- Links a steering servo's arm to a front wheel's steering arm on a radio-controlled camera car.
- Ball centres at both ends are 161.5 mm apart with the wheels straight.
- Each bought ball joint has an M5 internal thread, 13 mm deep, whose mouth is 22 mm from the ball's centre. A 2.5 mm jam nut locks it.
- Length must be adjustable when the wheels are aligned.
- Push and pull: up to 320 N, if both servos stall against one wheel at full lock.
- Exposed to spray and grit behind the tyre.
- 120 a year.

Buckling decides whether a plain M5 rod is enough. Taking the thread's 4.02 mm core over the whole 161.5 mm between the balls, the critical load is π² × 193,000 × 12.8 / 161.5², about 930 N. That is nearly three times 320 N, so a thicker rod with turned-down ends is not needed.

The rod is cut from 5 mm bar to 137.5 mm. That puts 10 mm of thread into each joint and leaves 3 mm of depth in reserve. The thread is 20 mm long at each end, with room for the jam nut and for unscrewing a joint a little.

Stainless 304 stands the spray without a coating that would fill the threads. The rod is only cut, threaded and passivated.

CAD program (build123d, mm):

```python
"""Tie rod."""

from build123d import *

WHEELBASE, TRACK = 689, 552
AXLE_X = WHEELBASE / 2
TYRE_D = 166
HUB_Z = TYRE_D / 2
KINGPIN_Y = TRACK / 2 - 40
STEER_ARM, STEER_IN, STEER_ARM_T, BALL_H = 66, 20, 6, 8  # Ackermann arm
SERVO_X = -AXLE_X + 123
SERVO_Y = 56
HORN_R = 45
HORN_Z = 120
TIE_IN = Vector(SERVO_X - HORN_R, SERVO_Y, HORN_Z - BALL_H)
TIE_OUT = Vector(-AXLE_X + STEER_ARM, KINGPIN_Y - STEER_IN, HUB_Z + STEER_ARM_T / 2 + BALL_H)
TIE_L, BALL_SHANK = (TIE_OUT - TIE_IN).length, 22
LOW = (Align.CENTER, Align.CENTER, Align.MIN)
TIE_ROD_L = TIE_L - 2 * (BALL_SHANK - 10)

with BuildPart() as part:
    Cylinder(2.5, TIE_ROD_L, align=LOW)

result = part.part
```
